Two parallel booms carry electric-field sensors ahead of an underwater vehicle, and this note covers one boom's main member. Measure from the rear mounting bolt. A second mounting bolt is 135 mm ahead of it; both are M8, upright, and clamp the boom up against the vehicle. Further forward, an upright M8 bolt at 695 mm holds a cross member on blocks, and another at 770 mm holds a crossbar. The blocks and whatever goes inside will be made to suit your section.

Count on 5 kg at the 770 mm bolt, and 2.4 g when the crane snatches. The sensors read tiny voltages in sea water, so the member must not conduct or corrode. It floods. Build rate: 24 a year.

No conduction and no corrosion rule out metal, and a 635 mm overhang wants more stiffness than plain plastic has. I use glass-fibre phenolic tube, sawn to length and drilled, with no other work.

The section is 40 mm square with a 4 mm wall. Flat sides give the blocks and the crossbar a seat that can't roll, which round tube would not. The load is 5 × 9.81 × 2.4 = 118 N, and at 635 mm ahead of the front mounting bolt it makes 75,000 N·mm. The weakest section is at that bolt, where a 9 mm hole cuts the top and bottom walls and leaves about 4,900 mm³: 15 MPa.

All four holes are 9 mm, upright, at 30, 165, 725 and 800 mm from the rear end. The tube is 835 mm long, so about 25 mm of wall remains behind the first hole and 30 mm ahead of the last. The 32 mm square bore stays open for a solid core at the root, so that the steel bolts don't crush the walls.

CAD program (CadQuery, mm):

```python
"""Boom tube, along x with its front toward +x and z up. The rear mounting bolt, the brief's datum, is at x = 365, and the tube's rear end at x = 335."""

import cadquery as cq

CLEAR = {3: 3.4, 4: 4.5, 5: 5.5, 6: 6.6, 8: 9, 10: 11}
BOOM_W = 40
BOOM_WALL = 4
BOOM_AFT = 335
BOOM_FORE = 1170
BOOM_BOLTS = (365, 500)
CARRIER_X = 1060
CROSS_X = 1135

start = BOOM_AFT
end = BOOM_FORE
width = BOOM_W
height = BOOM_W
wall = BOOM_WALL
upright = (*BOOM_BOLTS, CARRIER_X, CROSS_X)

bore = (
    cq.Workplane("YZ", origin=(start, 0, 0))
    .rect(width - 2 * wall, height - 2 * wall)
    .extrude(end - start)
)

result = (
    cq.Workplane("YZ", origin=(start, 0, 0))
    .rect(width, height)
    .extrude(end - start)
    .edges("|X")
    .fillet(wall)
    .cut(bore)
    .copyWorkplane(cq.Workplane("XY", origin=(0, 0, height / 2)))
    .pushPoints([(x, 0) for x in upright])
    .hole(CLEAR[8])
)
```
